Turning a knob has to drive a microscope slide along its rack. This part links the two.

Datum: the rack's centre plane, on the shaft's axis.
- Rack: brass, module 0.5, 20°, 6 mm wide, its pitch line 4.25 mm from the axis.
- Knob side: a brass bush with a 6 mm bore, from 3.6 to 20 mm.
- Far side: a 5 mm bore in aluminium, from 3.6 to 20 mm.
- The shaft goes in from the knob side through a 10 mm hole, before the bush is fitted.
- The knob's 6 mm bore covers the shaft from 41 to 49 mm and is held by a set screw.
- Worst torque: an estimated 0.17 N m at the knob, by hand.
- Greased, indoors.
- 240 a year.

Shaft and teeth are one piece of 303 stainless, because a separate gear this small would have no room for a key or screw. The blank is turned, then the teeth are hobbed.

A 4.25 mm pitch radius at module 0.5 gives 17 teeth, about the fewest that a 20° hob cuts without undercutting. One turn moves the slide 26.7 mm. The tips are 9.5 mm across, so the gear passes through the 10 mm hole.

The teeth are 7 mm wide, 1 mm more than the rack, which allows for small errors along the axis. At 0.17 N m they push with 40 N. Over the rack's 6 mm, that bends a tooth with about 40 / (6 × 0.5 × 0.3) = 44 MPa, well within the steel's strength. They are thinned by 0.06 mm, so the mesh doesn't bind.

The shaft is 5.96 mm on the knob side and 4.96 mm on the far side, 0.04 mm under its bores. The far journal ends at 14 mm and has 10.4 mm of bearing.

The part in CadQuery (millimetres):

```python
"""Pinion."""

from math import acos, cos, pi, radians, sin, tan
import cadquery as cq

PLAY = 0.04  # running fits; it comes off the shaft

MODULE = 0.5
PINION_TEETH = 17
BACKLASH = 0.06
PINION_FACE = 7
PINION_R = MODULE * PINION_TEETH / 2
PINION_SHAFT_D = 6
PINION_END_D = 5
PINION_IN = 14
PINION_OUT = 49


def pinion_gaps(start, end):
    """Between involute teeth of 20 degrees, the first of which is on +x."""
    base, root, tip = PINION_R * cos(radians(20)), PINION_R - 1.25 * MODULE, PINION_R + 1.1 * MODULE
    middle = (base + tip) / 2

    def half_angle(r):
        pressure = acos(base / max(r, base))
        return (pi * MODULE / 2 - BACKLASH) / (2 * PINION_R) + tan(radians(20)) - radians(20) - tan(pressure) + pressure

    def point(k, r, side):
        angle = 2 * pi * k / PINION_TEETH + side * half_angle(r)
        return r * cos(angle), r * sin(angle)

    gaps = cq.Workplane("XY").workplane(offset=start)
    for k in range(PINION_TEETH):
        gaps = (
            gaps.moveTo(*point(k, root, 1))
            .lineTo(*point(k, base, 1))
            .threePointArc(point(k, middle, 1), point(k, tip, 1))
            .threePointArc(point(k + 0.5, tip, 0), point(k + 1, tip, -1))
            .threePointArc(point(k + 1, middle, -1), point(k + 1, base, -1))
            .lineTo(*point(k + 1, root, -1))
            .threePointArc(point(k + 0.5, root, 0), point(k, root, 1))
            .close()
        )
    return gaps.extrude(end - start)


shaft, end, face, tip = (PINION_SHAFT_D - PLAY) / 2, (PINION_END_D - PLAY) / 2, PINION_FACE / 2, PINION_R + MODULE
result = (
    cq.Workplane("XZ")
    .polyline([(0, -PINION_IN), (end - 0.4, -PINION_IN), (end, 0.4 - PINION_IN), (end, -face), (tip, -face), (tip, face), (shaft, face),
               (shaft, PINION_OUT - 0.4), (shaft - 0.4, PINION_OUT), (0, PINION_OUT)])
    .close()
    .revolve(360, (0, 0, 0), (0, 1, 0))
    .cut(pinion_gaps(-face, face))
)
```
